- Lies between a cast aluminium pedestal head and the feet of four floor panels. It stops rattle, evens out small errors and passes static charge to the head.
- Datum: centre of the head's flat top, which is 70.5 mm square with rounded corners of about 8 mm. A 19 mm round hole opens in its middle.
- Four lugs rise from that top on its centre lines, from 17 to 35 mm out, 6 mm thick at the root.
- Each panel foot is a hollow 32 mm square, with sides 3 and 35 mm from both centre lines. Its walls are 5.2 mm thick on the near sides and 4 mm on the far ones.
- Thickness available: up to 3 mm.
- Panels are lifted out often; the pad must stay behind.
- Load: 4.45 kN on one foot, or 22 kN over four.
- Resistance: below 1 megohm. Dry indoor air.
- 240,000 a year.

Four feet on one head could have four small pads, but a single piece is quicker to place and the lugs position it. I make it 70 mm square with 8 mm corners, just inside the flat top.

Four open slots clear the lugs. They are 6.6 mm wide, 0.3 mm clear on each side of the root, and begin 16 mm from the centre, so 32 mm of sheet joins the quarters.

About 470 mm² of each foot has pad and metal beneath it, so 22 kN over four feet presses at about 12 MPa. A soft foam would squeeze flat; semi-rigid PVC, 2 mm thick, should hold its height. A carbon filling keeps it under 100 kilohm. Conductive glue holds it to the head when a panel is lifted.

One thickness and rounded slot ends let a steel-rule die cut it from sheet in one stroke.

CAD program (FreeCAD, mm):

```python
"""Pad."""

import FreeCAD as App
import Part
from FreeCAD import Vector

PAD, PAD_R, PAD_T = 70, 8, 2
NOTCH_FROM, NOTCH_W = 16, 6.6

pad = Part.makeBox(PAD, PAD, PAD_T, Vector(-PAD / 2, -PAD / 2, 0))
pad = pad.makeFillet(PAD_R, [e for e in pad.Edges if e.BoundBox.ZLength > PAD_T / 2])

# Round-ended notch, open at the pad's edge
r = NOTCH_W / 2
x = NOTCH_FROM + r
end = Part.Arc(Vector(x, r, 0), Vector(NOTCH_FROM, 0, 0), Vector(x, -r, 0)).toShape()
sides = Part.makePolygon(
    [Vector(x, -r, 0), Vector(PAD, -r, 0), Vector(PAD, r, 0), Vector(x, r, 0)]
)
notch = Part.Face(Part.Wire([end] + sides.Edges)).extrude(Vector(0, 0, PAD_T))

result = pad
for angle in (0, 90, 180, 270):
    result = result.cut(notch.rotated(Vector(0, 0, 0), Vector(0, 0, 1), angle))

Part.show(result)
```
